A motor lead leaves a robot's elbow cover through a slot that is open at the cover's rim. Something must close the slot round the lead against dust.

- The slot runs 52 mm from the rim to the centre of its round end, which has a 9 mm radius. At the rim it is 20.5 mm wide.
- The cover wall is 3 mm thick.
- The lead is 5.5 mm across and lies at the centre of the round end. Its plugs are already on and are wider than the lead.
- The lead must not rub on the plastic edge.
- Dry hall, 0 to 40 °C; no pressure and no washing.
- 2,000 a year.

Closed-cell neoprene foam fills an uneven gap with almost no force, so the cover isn't spread. It is die-cut from 8 mm sheet, thick enough to overlap the 3 mm wall on both sides and keep the lead off its edges.

The outline follows the tapering slot and is about 0.15 mm larger on each side, which presses the piece lightly against the slot's edges, where it is glued. It runs right down to the rim, so no opening is left below the lead.

A 5.5 mm hole takes the lead at the centre of the round end. The plugs can't pass through that hole, so the fitter slits the foam to it and lays the lead in sideways. The slot then presses the slit shut.

The model, in build123d:

```python
"""Dome grommet."""

import math
from typing import NamedTuple
from build123d import *

PITCH = {3: 0.5, 4: 0.7, 5: 0.8, 6: 1, 8: 1.25, 10: 1.5, 12: 1.75, 16: 2}  # ISO metric coarse
TAP_DRILL = {3: 2.5, 4: 3.3, 5: 4.2, 6: 5, 8: 6.8, 10: 8.5, 12: 10.2}
CLEAR = {3: 3.4, 4: 4.5, 5: 5.5, 6: 6.6, 8: 9, 10: 11, 12: 13.5, 16: 18}
SHELL = 3
GATE_WIDTH = 12
GATE_RELIEF = 2


class Holes(NamedTuple):
    """Drilled, tapped or reamed holes; sink is a counterbore (diameter, height above the plane), passage a deeper tap drill, fine a pitch that isn't the coarse one, point the drill's angle, grade the reamer's."""
    plane: Plane
    points: list
    d: float
    depth: float
    kind: str = "drill"
    through: bool = True
    sink: tuple = ()
    passage: float = 0
    fine: float = 0
    point: float = 140
    grade: str = "H7"

    @property
    def pitch(self):
        return self.fine or PITCH.get(self.d, 0)

    @property
    def drill(self):
        return {"tap": self.d - self.fine if self.fine else TAP_DRILL.get(self.d), "ream": self.d - 0.2, "drill": self.d}[self.kind]

    @property
    def cut_depth(self):
        return self.depth + self.through * (2.2 * self.pitch if self.kind == "tap" else 1)

    @property
    def drill_depth(self):
        return self.passage or self.cut_depth + {"tap": 2 * self.pitch, "ream": 1, "drill": 0}[self.kind]


def tapped(plane, points, d, depth, through=False, **more):
    return Holes(plane, points, d, depth, "tap", through, **more)


def polar(r, angle, at=(0, 0)):
    return at[0] + r * math.cos(math.radians(angle)), at[1] + r * math.sin(math.radians(angle))


def ring(circle, count, first=None, at=(0, 0)):
    return [polar(circle / 2, (180 / count if first is None else first) + 360 * k / count, at) for k in range(count)]


def oblong(u0, v0, u1, v1, r):
    return [(u0 + r, v0 + r, r), (u1 - r, v0 + r, r), (u1 - r, v1 - r, r), (u0 + r, v1 - r, r)]


def gate_relief(at, angle):
    """A bay in an outline's straight edge, which looks toward the angle, for the stub of a gate."""
    corners = ((-GATE_WIDTH, SHELL), (-GATE_WIDTH / 2, -GATE_RELIEF), (GATE_WIDTH / 2, -GATE_RELIEF), (GATE_WIDTH, SHELL))
    return [(*polar(along, angle + 90, polar(-max(r, 0), angle, at)), r) for along, r in corners]


def inset(outline, by):
    return [(u, v, r - by) for u, v, r in outline]


def both_sides(*points):
    return [(u, side * v) for u, v in points for side in (1, -1)]


def near(y, x=0, z=0):
    return Plane((x, y, z), (1, 0, 0), (0, -1, 0))


def rear(x, y=0, z=0):
    return Plane((x, y, z), (0, 1, 0), (1, 0, 0))


def back(plane):
    return Plane(plane.origin, plane.x_dir, -plane.z_dir)


def far(y, x=0, z=0):
    return back(near(y, x, z))


LOWER_ARM = 840
ELBOW_OFFSET = 215
MOTOR_WALL = 12
SHIM = 0.5  # graded by 0.02; a gear's shim is picked from the measured stack and the mounting distance marked on its pair
SOFT_FIT = 0.15
FOOT = 343
BASE_SHOULDER = 150
BASE_WALL = 18
SKIRT_LOW = (160, 102)
SKIRT_HIGH = (138, 57)
SOLE_T = 18
SKIRT_LEAN = math.degrees(math.atan2(SKIRT_LOW[0] - SKIRT_HIGH[0], BASE_SHOULDER - SOLE_T))
SIDE_PLATE = oblong(-43, -35, 43, 35, 14)
SIDE_PLATE_T = 2
SIDE_PLATE_UP = 61
SIDE_FACES = [Plane(Rot(0, 0, turn) * Pos(0, -SKIRT_LOW[0], SOLE_T) * Rot(90 - SKIRT_LEAN, 0, 0) * Pos(0, SIDE_PLATE_UP, -2)) for turn in (0, 180)]
SIDE_TAPS = [tapped(face, [(-36, 0), (36, 0)], 5, BASE_WALL - 1, True) for face in SIDE_FACES]
BOX_TAPS = tapped(rear(FOOT / 2), [(y, z) for y in (-103, 103) for z in (30, 128)], 6, 14)
GASKET_T, FOAM_T, FOAM_GAP, GROMMET_T, MOTOR_LEAD = 1, 2, 1.4, 8, 5.5
BOX_FLANGE, BOX_BODY = oblong(-112, 8, 112, 150, 10), oblong(-94, 10, 94, 148, 14)
ARM_PORTS = [((0, 0), 154, 246, 8), ((63, 345), 106, 234, 6), ((62, 495), 106, 229, 6), ((0, LOWER_ARM), 106, 217, 6)]  # centre, bore, face, screws
CAP_T, CAP_LAP = 3, 13
CAP_TAPS = [tapped(far(face, *at), ring(bore + CAP_LAP, count), 4, 10) for at, bore, face, count in ARM_PORTS]
PLATE_FACES = (31, 71)
DRUM_REAR = -140
J4_DRUM_R = 106
DRUM_SECTION = [(0, 0, J4_DRUM_R), (27, 108, 10), (-27, 108, 10)]
CARRIER = [(-279, 60, 8), (-279, -16, 8), (-246, -78, 8), (-149, -78, 8), (-149, 46, 8), (-198, 84, 8)]
J4_INNER_BOLTS = ring(99, 10)
COIL_BORE = 190
J4_REAR = rear(DRUM_REAR, 0, ELBOW_OFFSET)
DOME = [(22, -36, 48), (30, 38, 40), (-55, 18, 60), (-148, 8, 19), (-62, 20, 104)]
DOME_RIM = PLATE_FACES[0] - FOAM_GAP
DOME_NOTCH = (Plane((-95, DOME_RIM, 61), (0, -1, 0), (-5, 0, 8)), 52, 9)  # on the rim, length, radius
DOME_GATE = (0, DOME[0][1] - DOME[0][2])
REAR_COVER_TAPS = tapped(J4_REAR, ring(201, 8), 4, 10)
J4_COVER_NOTCH = (Plane((CARRIER[3][0] + 6, -69, 0), (0, 0, 1), (1, 0, 0)), 26, 8)
PIPE_BUSH_D = 60
REAR_COVER_T = 3
WRIST_JOINT = 191
FOREARM_NOSE = WRIST_JOINT + MOTOR_WALL
FOREARM_SIDE = 58
WRIST_BACK = 127
BAY = [(170, -53, 10), (500, -15, 48), (500, 15, 48), (170, 53, 10)]  # the motor bay on the far side
BAY_COVER_TAPS = tapped(far(FOREARM_SIDE), both_sides(*((222 + 93 * k, 55.5) for k in range(4))), 4, 10)
BAY_GATE = (360, BAY[2][1] + BAY[2][2] - 1)
BAY_GASKET = [(FOREARM_NOSE + 1, -61, 1), *inset(BAY[1:3], 1), *gate_relief(BAY_GATE, 90), (FOREARM_NOSE + 1, 61, 1),
              (FOREARM_NOSE + 1, 51, 1), (*BAY[2][:2], -35), (*BAY[1][:2], -35), (FOREARM_NOSE + 1, -51, 1)]
ARCH_GASKET = [(61, -60.5, 1), (105, -38, 22), (105, 38, 22), (61, 60.5, 1), (61, 57.5, 1), (105, 38, -17), (105, -38, -17), (61, -57.5, 1)]
SIDE_COVER_TAPS = tapped(far(WRIST_BACK), ring(99, 6), 4, 9)
SIDE_COVER_D = 110
J5_RING_PILOT = 44
J5_RING_SCREWS = ring(55, 12)


def belt(outline):
    """For each circle of an outline: where the belt meets it, the middle of its arc, and where the belt leaves it."""
    normals = [math.degrees(math.atan2(b[1] - a[1], b[0] - a[0]) - math.acos((a[2] - b[2]) / math.dist(a[:2], b[:2]))) for a, b in zip(outline, outline[1:] + outline[:1])]
    arcs = []
    for k, circle in enumerate(outline):
        sweep_angle = (normals[k] - normals[k - 1]) % 360 - 360 * (circle[2] < 0)
        arcs.append([polar(circle[2], normals[k - 1] + share * sweep_angle, circle) for share in (0, 0.5, 1)])
    return arcs


def sketch(plane, outline):
    with BuildSketch(plane) as drawn:
        if len(outline) == 1:
            with Locations(outline[0][:2]):
                Circle(outline[0][2])
        else:
            arcs = belt(outline)
            with BuildLine():
                for arc, following in zip(arcs, arcs[1:] + arcs[:1]):
                    ThreePointArc(*arc)
                    Line(arc[2], following[0])
            make_face()
    return drawn.sketch.face()


def flat_piece(outline, thickness, holes, windows=()):
    with BuildPart() as piece:
        with BuildSketch():
            add(sketch(Plane.XY, outline))
            for window in windows:
                add(sketch(Plane.XY, window), mode=Mode.SUBTRACT)
            for d, points in holes:
                with Locations(*points):
                    Circle(d / 2, mode=Mode.SUBTRACT)
        extrude(amount=thickness)
    return piece.part


def cap(port, taps, gasket=False):
    bore = port[1]
    return [(0, 0, bore / 2 + CAP_LAP)], GASKET_T if gasket else CAP_T, [(CLEAR[4], taps.points)], [[(0, 0, bore / 2)]] * gasket


def grommet(_, length, r):
    """Fills a cover's notch round the lead; it is slit to the hole when it is fitted."""
    return [(1, -r - 0.4, 1), (length, 0, r + SOFT_FIT), (1, r + 0.4, 1)], GROMMET_T, [(MOTOR_LEAD, [(length, 0)])], []


FLATS = {
    "side_plate": (SIDE_PLATE, SIDE_PLATE_T, [(CLEAR[5], SIDE_TAPS[0].points)], []),
    "box_gasket": (BOX_FLANGE, GASKET_T, [(CLEAR[6], BOX_TAPS.points)], [inset(BOX_BODY, 8)]),
    "shoulder_cap": cap(ARM_PORTS[0], CAP_TAPS[0]),
    "shoulder_gasket": cap(ARM_PORTS[0], CAP_TAPS[0], True),
    "arm_cap": cap(ARM_PORTS[1], CAP_TAPS[1]),
    "arm_gasket": cap(ARM_PORTS[1], CAP_TAPS[1], True),
    "j4_rear_cover": (DRUM_SECTION, REAR_COVER_T, [(CLEAR[4], REAR_COVER_TAPS.points), (PIPE_BUSH_D, [(0, 0)])], []),
    "wrist_cover": ([(0, 0, SIDE_COVER_D / 2)], 2, [(CLEAR[4], SIDE_COVER_TAPS.points)], []),
    "wrist_gasket": ([(0, 0, SIDE_COVER_D / 2)], GASKET_T, [(CLEAR[4], SIDE_COVER_TAPS.points)], [[(0, 0, 44)]]),
    "j4_rear_gasket": ([(0, 0, J4_DRUM_R)], GASKET_T, [(CLEAR[4], REAR_COVER_TAPS.points)], [[(0, 0, COIL_BORE / 2)]]),
    "bay_gasket": (BAY_GASKET, FOAM_T, [(CLEAR[4], BAY_COVER_TAPS.points)], []),
    "arch_gasket": (ARCH_GASKET, FOAM_T, [], []),
    "dome_gasket": ([*DOME, *gate_relief(DOME_GATE, -90)], FOAM_T, [], [inset(DOME, SHELL + GATE_RELIEF + 0.2)]),
    "dome_grommet": grommet(*DOME_NOTCH),
    "j4_grommet": grommet(*J4_COVER_NOTCH),
    "j4_shim": ([(0, 0, 56)], SHIM, [(CLEAR[6], J4_INNER_BOLTS)], [[(0, 0, 42.7)]]),
    "j5_shim": ([(0, 0, 57.5)], SHIM, [(CLEAR[5], J5_RING_SCREWS)], [[(0, 0, J5_RING_PILOT / 2 + 0.2)]]),
}

result = flat_piece(*FLATS['dome_grommet'])
```
